Two battery packs stand side by side on the deck of a mobile robot, and this part has to hold them there.
- Each pack is 88 wide, 240 long and 150 mm high and weighs 7.5 kg. Their centres are 97 mm apart; pegs keep the gap between them.
- On top of each pack, on its own centre line, a plug housing 44 mm wide begins 56 mm from mid-length. It must stay free for unplugging.
- A foam pad, 160 × 70 × 5 mm, goes between packs and part and should be squeezed by about 30 %.
- The deck has four M5 threads, 208 mm apart across the pair and 56 mm apart along it, centred on the packs.
- Hard braking reaches 7 m/s², so the pair pushes with 105 N, forward or back.
- Dry indoor air. 400 a year.

One folded strap can stop the packs in every direction, so I cut it from 2 mm mild steel, bend it and zinc-plate it. No tool is needed.

The main band is 100 mm wide and ends 50 mm from mid-length, 6 mm short of the plug housings. It passes 0.5 mm outside the packs on each side and turns out into feet for the four M5 screws. Its underside lies 153.5 mm above the deck, which squeezes the 5 mm foam to 3.5 mm and takes up the packs' height tolerance.

Two tongues run lengthwise and hook 25 mm down over the pack ends. They are 32 mm wide and centred on the gap, so each bears on both packs and still passes between the plug housings. If the 105 N acts at a hook's very tip, the bend sees 105 × 25 = 2,625 N mm, or 123 MPa, about half of yield.

The part in build123d (millimetres):

```python
"""Battery strap. Holds the two packs down, sideways and endways."""

from build123d import *

UP = (0, 0, 1)
SIDES = (1, -1)  # left, right
CLEAR = {3: 3.4, 4: 4.5, 5: 5.5, 6: 6.6, 8: 9}  # ISO 273 clearance holes
BATTERY = (88, 240, 150)
BATTERY_X = 48.5
PAD_ROOM = 3.5
STRAP_W, STRAP_T, STRAP_FOOT, STRAP_SCREWS = 100, 2, 113, (208, 56)


def grid(pitch, x=0, y=0):
    """The four corners of a hole pattern."""
    return [(x + a * pitch[0] / 2, y + b * pitch[1] / 2) for a in SIDES for b in SIDES]


def facing(at, way, x_dir=None):
    """A place whose z points that way."""
    return (Plane(at, x_dir, way) if x_dir else Plane(at, z_dir=way)).location


def holes(points, d, way=UP, length=20):
    """Holes through the wall at each point, in the part that is being built."""
    with Locations(*[facing(at, way) for at in points]):
        Cylinder(d / 2, length, mode=Mode.SUBTRACT)


def beside(points, t):
    """The line that runs t to the left of a line of straights."""
    path = [Vector(*p) for p in points]
    lefts = [Vector(0, 0, 1).cross((b - a).normalized()) for a, b in zip(path, path[1:])]
    return [p + (a + b) * (t / (1 + a.dot(b))) for p, a, b in zip(path, lefts[:1] + lefts, lefts + lefts[-1:])]


def folded(points, t):
    """The section of bent sheet: the metal lies left of the line, and each inside radius is one thickness."""
    near, far = [Vector(*p) for p in points], beside(points, t)
    with BuildSketch() as section:
        Polygon(*near, *far[::-1], align=None)
        for k in range(1, len(near) - 1):
            turns_left = (near[k] - near[k - 1]).cross(near[k + 1] - near[k]).Z > 0
            for corner, outside in ((near[k], turns_left), (far[k], not turns_left)):
                fillet(section.vertices().sort_by_distance(corner)[0], 2 * t if outside else t)
    return section.sketch


def bend(plane, points, t, start, end):
    """Adds bent sheet of that section, from start to end along the plane's normal."""
    extrude(plane.offset(start) * folded(points, t), end - start, dir=plane.z_dir)


wide, end, top = BATTERY_X + BATTERY[0] / 2 + 0.5, BATTERY[1] / 2 + 0.5, BATTERY[2] + PAD_ROOM
with BuildPart() as strap:
    bend(Plane.XZ, [(-STRAP_FOOT, 0), (-wide, 0), (-wide, top), (wide, top), (wide, 0), (STRAP_FOOT, 0)], STRAP_T, -STRAP_W / 2, STRAP_W / 2)
    bend(Plane.YZ, [(-end, top - 25), (-end, top), (end, top), (end, top - 25)], STRAP_T, -16, 16)
    holes([(x, y, 0) for x, y in grid(STRAP_SCREWS)], CLEAR[5])

result = strap.part
```
